A 520 kg wafer transfer cabinet stands on four levelling feet, and each foot needs a part that holds its M16 stem beside the welded base frame of 75 mm square steel tube, whose edges are rounded 9 mm and whose underside is 65 mm above the floor. From the stem's axis, the front corner of the frame lies 7 mm inward in both directions; at the rear, the side tube's outer face lies 11 mm inward; the skins leave 47 mm outward, and one design must serve all four places. The foot's own hexagon ends 22 mm above the floor, an 8 mm lock nut goes under the part, the height must adjust by 15 mm each way, and on an uneven floor two feet may carry everything, 2,550 N each; we need 240 a year.

The stem stands outside the tube, so the part is a short bracket: a flat S235 plate, laser-cut, tapped M16 and welded under the frame.

Its thickness takes all the height there is: 65 - 22 - 15 - 8 = 20 mm. That gives the thread 1.25 diameters. Bending asks for less: at the front corner the tube's flat underside begins 23 mm from the stem, and 2,550 N x 23 mm / (70 x 20² / 6 mm³) = 13 N/mm².

The hole goes right through, so the stem can rise beside the tube as the cabinet is lowered. At the front corner it passes with 7 x √2 - 8 = 1.9 mm to spare.

The plate is 70 mm wide and runs 100 mm inward from the hole. At the rear the tube's far face is at 11 + 75 = 86 mm, which leaves a 14 mm ledge for a weld. At the front the same plate is turned 45° and lies under the mitred corner.

The model, in CadQuery:

```python
"""Foot plate."""

import cadquery as cq

FOOT_PLATE_T = 20
FOOT_THREAD = 16
FOOT_PLATE_W = 70
FOOT_PLATE_ENDS = (-25, 100)

plate = (
    cq.Workplane("XY")
    .center(sum(FOOT_PLATE_ENDS) / 2, 0)
    .rect(FOOT_PLATE_ENDS[1] - FOOT_PLATE_ENDS[0], FOOT_PLATE_W)
    .extrude(FOOT_PLATE_T)
    .edges("|Z")
    .fillet(20)
    .cut(cq.Workplane("XY").circle(FOOT_THREAD / 2).extrude(FOOT_PLATE_T))
)

result = plate
```
